Air at up to 8 bar on one side of a piston must not pass it in an 80 mm bore, although the top of that bore is formed by a flexible band whose thin edges lie 11 mm either side of the centre line. The seal's groove is 68 mm in diameter and 9 mm wide, behind a 72 mm nose over which the seal is fitted; the groove's low-pressure wall has a notch at the top, 6 mm wide, from 34.7 mm above the axis upward. It slides in grease at up to 2 m/s between -10 and +60 °C, and 1,200 are made a year.

Sealing has to hold across the band's edges, and the seal must not turn away from them. A cup seal in polyurethane does this: it resists wear, stretches over the 72 mm nose, and can be moulded with local features.

The heel is 78.6 mm across, clear of the bore. The lip stands at 81.2 mm, so it presses 0.6 mm a side without any pressure. A groove between the lips, open toward the air, lets pressure spread them further. The seal is 8.4 mm long in its 9 mm groove.

Two ribs, 1.6 mm wide, bridge the lips 16° either side of the top. They back the outer lip where it crosses the band's edges. A tab 5.8 mm wide on the heel sits in the notch and keeps the ribs there. The tool parts at the heel and the gate is on the tab, so the sealing edge has no flash.

The part in FreeCAD (millimetres):

```python
"""Piston seal."""

import math
import FreeCAD as App
import Part
from FreeCAD import Vector

BORE = 80
BAND_HALF = 11
SEAL_SEAT = 68
SEAL_LENGTH = 8.4
SEAL_TAB, SEAL_TAB_Z = (2.8, 5.8, 3.2), 36.5  # on the seal's heel; it keeps the seal's ribs under the band's edges


def turned(points):
    """A round body: points are (x, radius) about X."""
    corners = [Vector(x, 0, radius) for x, radius in points]
    profile = Part.Face(Part.makePolygon(corners + corners[:1]))
    return profile.revolve(Vector(0, 0, 0), Vector(1, 0, 0), 360)


def seal_hollow():
    """The groove between the lips, which the air spreads."""
    return turned([(SEAL_LENGTH, BORE / 2 - 0.6), (4, BORE / 2 - 2.4), (4, SEAL_SEAT / 2 + 2), (SEAL_LENGTH, SEAL_SEAT / 2 + 1.1)])


seat, bore, edge = SEAL_SEAT / 2, BORE / 2, math.degrees(math.asin(2 * BAND_HALF / BORE))
seal = turned([(0, seat), (0, bore - 0.7), (3.5, bore - 0.7), (SEAL_LENGTH - 0.8, bore + 0.6), (SEAL_LENGTH, bore + 0.4), (SEAL_LENGTH, seat - 0.3), (3.5, seat)])
seal = seal.cut(seal_hollow())

# two ribs press the lip against the band's edges
rib = Part.makeBox(4, 1.6, 4.4, Vector(3, -0.8, seat + 3 - 2.2))
ribs = [rib.rotated(Vector(0, 0, 0), Vector(1, 0, 0), angle) for angle in (-edge, edge)]

tab = Part.makeBox(*SEAL_TAB, Vector(-SEAL_TAB[0], -SEAL_TAB[1] / 2, SEAL_TAB_Z - SEAL_TAB[2] / 2))

result = seal.multiFuse(ribs + [tab]).removeSplitter()
Part.show(result)
```
